A 40 mm locating pin sits in a block on top of a crawler's side frame, and something must keep it from sliding out while letting it be changed on site. The block is 80 mm wide and 68 mm high; the pin's axis is on its centreline, 26 mm above its foot. Right in front of the block's face the pin has a round groove, 6.4 mm wide and 32 mm in diameter at its floor. The block has two M8 threads, 56 mm above the foot and 24 mm each side of the centreline. The pin may pull outward with 3 kN. It is exposed to mud and rain, and 200 are needed a year.

A flat plate that drops into the groove is enough, and two screws release it. I cut it from 6 mm S235, which leaves 0.4 mm of play in the groove.

Its straight lower edge is 42.5 mm above the foot. That is 0.5 mm clear of the groove's floor, so the plate lies flat on the block, and it still overlaps the pin's shoulder by about 3.5 mm. The contact is some 53 mm², or 57 MPa at 3 kN.

The load acts about 12 mm below the screws. Across the 62 mm left beside the two 9 mm holes, bending reaches roughly 100 MPa. It is higher between the screws: each half of the load acts about 4 mm from the centreline, so 1.5 kN on a 20 mm lever bends the 25.5 x 6 mm section there to some 195 MPa. That is below the yield of 235 MPa by a factor of only 1.2, though the grip of the screw heads, which I left out, helps. The sides and top end flush with the block, which leaves no edge for stones to catch. Paint is enough against rust.

CAD program (CadQuery, mm):

```python
"""Stub key. A keeper plate in the stub's groove."""

import cadquery as cq

SIDES = (-1, 1)
CLEARANCE = {6: 6.6, 8: 9, 10: 11, 12: 13.5, 14: 15.5, 16: 17.5, 20: 22}
STUB_BLOCK = 80
STUB_BLOCK_H = 68
STUB_D = 40
STUB_RISE = 26
STUB_SCREWS = 48
STUB_SCREW_RISE = 56
STUB_KEY_T = 6

STUB_KEY_SCREWS = [(s * STUB_SCREWS / 2, STUB_SCREW_RISE) for s in SIDES]

low = STUB_RISE + STUB_D / 2 - 3.5

result = (
    cq.Workplane("XY")
    .moveTo(0, (low + STUB_BLOCK_H) / 2)
    .rect(STUB_BLOCK, STUB_BLOCK_H - low)
    .extrude(STUB_KEY_T)
    .faces(">Z")
    .workplane(origin=(0, 0, STUB_KEY_T))
    .pushPoints(STUB_KEY_SCREWS)
    .hole(CLEARANCE[8])
)
```
